Three motor leads, 3.4 mm thick, rise through an opening in an aluminium base plate that shakes at up to 92 Hz. Protect their insulation from the opening's edges. Cooling air uses the same opening, so block as little of it as you can.

Take the shaft axis and the plate's underside as datum. The plate is 4.8 mm thick. The opening lies between radii of 19.2 and 28.8 mm and between two spokes, 2.6 mm wide, centred 20 degrees to either side of the x axis; its corners have a radius of 1.7 mm. The leads come along under the plate from the shaft's side, at y −3.5, 0 and 3.5, and bend up at a radius of 10.2 mm. Their middles cross the underside at about x 22.6 and the top at 25.5, and stand at x 25.8 from 7.4 mm up. Nothing else lies just below the opening. On the plate's top stands a round shoulder, 36.3 mm across, and a soft foam sheet covers the rest. The part is fitted from above, before the foam. Winding heat and spray reach it. We need 2,000 a year.

Chafing calls for something softer than the leads' own cover that stands heat: silicone, pressed in a two-part mould that parts under the flange.

The part lines the whole opening and leaves its middle free for air. It is 0.15 mm larger than the opening all round, so it stays put by its own squeeze. The wall is 1.15 mm thick as moulded, with its inner face at a radius of 27.8 mm; the squeeze moves that face to about 27.65 mm. At the part's top the outer leads reach about 27.6 mm, so a thicker wall would press on them.

A flange on top, 0.6 mm thick, stops the part from dropping through and covers the upper edge. It reaches 0.8 mm over the plate, to a radius of 18.4 mm on the inside, just clear of the shoulder at 18.15. The foam gives way over it.

The leads bend up over the lower edge on the shaft's side. If the wall ended flush with the plate, the middle lead would pass the bare aluminium edge only 0.3 mm away, too little on a plate that shakes. So the wall runs on 0.5 mm below the plate, its inner edge rounded by 1 mm, and the leads bend over silicone. The middle lead presses about 0.3 mm into the rounding, and eases itself by bending at about 9.3 mm instead of 10.2. A wall that ran on 1 mm, rounded by 0.5 mm, would stand 0.9 mm in its way and force the bend down to about 7 mm.

The part in OpenSCAD (millimetres):

```openscad
// Phase grommet.

$fn = 96;

SPOKE_ANGLE = 20;
SPOKE_WIDTH = 2.6;
BASE_T = 4.8;
AIR_R = [19.2, 28.8];
AIR_CORNER = 1.7;
LINER_GRIP = 0.15;  // squeeze, from the opening's edge
LINER_WALL = 1;  // wall, from the opening's edge
LINER_FLANGE = [0.8, 0.6];  // the flange's reach and thickness
LINER_FOOT = [0.5, 1];  // the wall's run below the plate, and the rounding of its inner edge, over which the leads bend

reach = LINER_FLANGE[0];
thickness = LINER_FLANGE[1];
foot = LINER_FOOT[0];
rounding = LINER_FOOT[1];
steps = $fn / 4;  // facets of each arc
eps = 0.01;

// Centres of the window's corner arcs, as radius and angle
corner_r = [AIR_R[0] + AIR_CORNER, AIR_R[1] - AIR_CORNER];
corner_a = [for (r = corner_r) SPOKE_ANGLE - asin((SPOKE_WIDTH / 2 + AIR_CORNER) / r)];

function polar(r, a) = r * [cos(a), sin(a)];
function arc(centre, r, from, to, skip = 0) =
    [for (i = [skip : steps - skip]) centre + polar(r, from + (to - from) * i / steps)];

// The opening between two spokes of the motor base, grown by an offset
function air_window(grow) =
    let (r = AIR_CORNER + grow, side = SPOKE_ANGLE + 90, inner = corner_a[0], outer = corner_a[1])
    concat(
        arc([0, 0], AIR_R[1] + grow, -outer, outer, skip = 1),
        arc(polar(corner_r[1], outer), r, outer, side),
        arc(polar(corner_r[0], inner), r, side, 180 + inner),
        arc([0, 0], AIR_R[0] - grow, inner, -inner, skip = 1),
        arc(polar(corner_r[0], -inner), r, 180 - inner, 360 - side),
        arc(polar(corner_r[1], -outer), r, 360 - side, 360 - outer)
    );

// A solid through a stack of window outlines, each given as [grow, z]
module loft(sections) {
    n = len(air_window(0));
    last = len(sections) - 1;
    polyhedron(
        points = [for (s = sections) for (p = air_window(s[0])) [p[0], p[1], s[1]]],
        faces = concat(
            [[for (i = [0 : n - 1]) i]],
            [for (k = [0 : last - 1]) for (i = [0 : n - 1])
                let (j = (i + 1) % n)
                [k * n + i, (k + 1) * n + i, (k + 1) * n + j, k * n + j]],
            [[for (i = [n - 1 : -1 : 0]) last * n + i]]
        )
    );
}

// The passage for the leads, flared at the foot
module passage() {
    loft(concat(
        [[rounding - LINER_WALL, -foot - eps]],
        [for (i = [0 : steps])
            let (a = 90 * i / steps)
            [rounding * (1 - sin(a)) - LINER_WALL, rounding * (1 - cos(a)) - foot]],
        [[-LINER_WALL, BASE_T + thickness + eps]]
    ));
}

difference() {
    union() {
        translate([0, 0, -foot])
            linear_extrude(foot + BASE_T + eps)
                polygon(air_window(LINER_GRIP));
        translate([0, 0, BASE_T])
            linear_extrude(thickness)
                polygon(air_window(reach));
    }
    passage();
}
```
